Please design the landing loop for one side of a 69 kg drone. There are two per aircraft, 240 a year.

The loop lies in a plane that splays outward 30° from vertical. Datum: midway between its two sockets, at their top faces; the ground is 517 mm below.

- Sockets at ±361 mm fore and aft. Each bore is 25.5 mm, leans 8.9° outward along the plane, and takes the leg from 22 to 70 mm below the top face, measured along the leg's axis. The two distances below are measured from the top face in the same way.
- An M5 bolt crosses each leg 52 mm down it, square to the plane.
- An M5 screw for a crossbar crosses each leg 179 mm down it, square to the leg, its outer end turned 5° toward the loop's middle. An aluminium plug 60 mm long, solid at the screw, will be glued into the leg there.

Each leg carries 170 N standing; landings come at 0.5 m/s. The loop must straddle humps 80 mm high, in wet grass and grit.

The socket bore sets the tube: 25 mm outside leaves 0.25 mm a side for glue. I take 6061 with a 2 mm wall.

All eight bends lie in one plane and share one 50 mm radius, twice the diameter, so one bending tool does the loop. It is bent as T4 and then aged to T6, and the cross holes are drilled in a jig afterwards.

Each leg runs straight to a knee about 157 mm above the ground, then turns in to a foot that lies flat from 347 to 272 mm from the middle. Between the feet the tube rises to 111 mm at its axis. That leaves 98 mm underneath, enough for the humps, and the aircraft stands on four short feet.

The crossbar's screw hole is the weak place. Standing, 170 N on a 215 mm lever gives about 70 MPa there, without counting the plug or the crossbar's help.

A landing at 0.5 m/s is the harder case. With the crossbar in place a leg gives about 1.8 mm under its 170 N. With no lift left in the rotors, the load on it then peaks at 170 × (1 + √(1 + 0.5² / (9.81 × 0.0018))), about 830 N. The bare hole would see about 340 MPa, and 6061-T6 yields at 240 MPa. With the plug glued in, the hole sees about 205 MPa and the bare tube just below the plug about 220 MPa. That holds, with little to spare, so the aircraft must never land without its plugs.

The part in CadQuery (millimetres):

```python
"""The landing loop, drawn flat in XY: the origin is the brief's datum, x runs fore and aft, y up the splayed plane, and z square to it, toward the aircraft's middle."""

import math
import cadquery as cq

sin = lambda degrees: math.sin(math.radians(degrees))
cos = lambda degrees: math.cos(math.radians(degrees))
CLEAR = {3: 3.4, 4: 4.5, 5: 5.5, 6: 6.6, 8: 9}  # ISO 273 medium
ARM_Z = 549
BEAM_H = 60
FRAME_BOTTOM = ARM_Z - BEAM_H / 2
SKID_D, SKID_WALL, SKID_BEND_R, SKID_SPLAY = 25, 2, 50, 30
SHEET_T = 2
LEG_X, LEG_Z = 361, FRAME_BOTTOM - SHEET_T
SKID_CORNERS = [(426, 157), (386, SKID_D / 2), (252, SKID_D / 2), (130, 111)]  # x and height: knee, heel, toe, arch
SOCKET_FLOOR = 22
SOCKET_BOLT_AT = 52
CROSSBAR_Z = 355
ADAPTER_SCREW_UP = 10

SKID_HALF = [cq.Vector(x, (z - LEG_Z) / cos(SKID_SPLAY), 0) for x, z in [(LEG_X, LEG_Z), *SKID_CORNERS]]
LEG_WAY = (SKID_HALF[1] - SKID_HALF[0]).normalized()
SKID_POINTS = [SKID_HALF[0] + LEG_WAY * SOCKET_FLOOR, *SKID_HALF[1:]]
SKID_POINTS += [cq.Vector(-p.x, p.y, 0) for p in SKID_POINTS[::-1]]
CROSSBAR_AT = (CROSSBAR_Z - LEG_Z) / (LEG_WAY.y * cos(SKID_SPLAY))  # down the leg
OUTWARD = cq.Vector(0, -sin(SKID_SPLAY), -cos(SKID_SPLAY))  # the aircraft's level sideways direction
ADAPTER_SCREW_WAY = (OUTWARD - LEG_WAY * OUTWARD.dot(LEG_WAY)).normalized()  # square to the leg, toward the outside


def skid_hole(at, way):
    """A drill through both walls of the leg, at a distance down it."""
    seat = cq.Plane(origin=SKID_HALF[0] + LEG_WAY * at, xDir=LEG_WAY, normal=way)
    return cq.Workplane(seat).circle(CLEAR[5] / 2).extrude(SKID_D, both=True)


path = cq.Wire.makePolygon(SKID_POINTS).fillet(SKID_BEND_R)
result = (
    cq.Workplane(cq.Plane(origin=SKID_POINTS[0], xDir=(0, 0, 1), normal=LEG_WAY))
    .circle(SKID_D / 2)
    .circle(SKID_D / 2 - SKID_WALL)
    .sweep(path)
)

for at, way in (
    (SOCKET_BOLT_AT, cq.Vector(0, 0, -1)),
    (CROSSBAR_AT - ADAPTER_SCREW_UP, ADAPTER_SCREW_WAY),
):
    drill = skid_hole(at, way)
    result = result.cut(drill).cut(drill.mirror("YZ"))
```
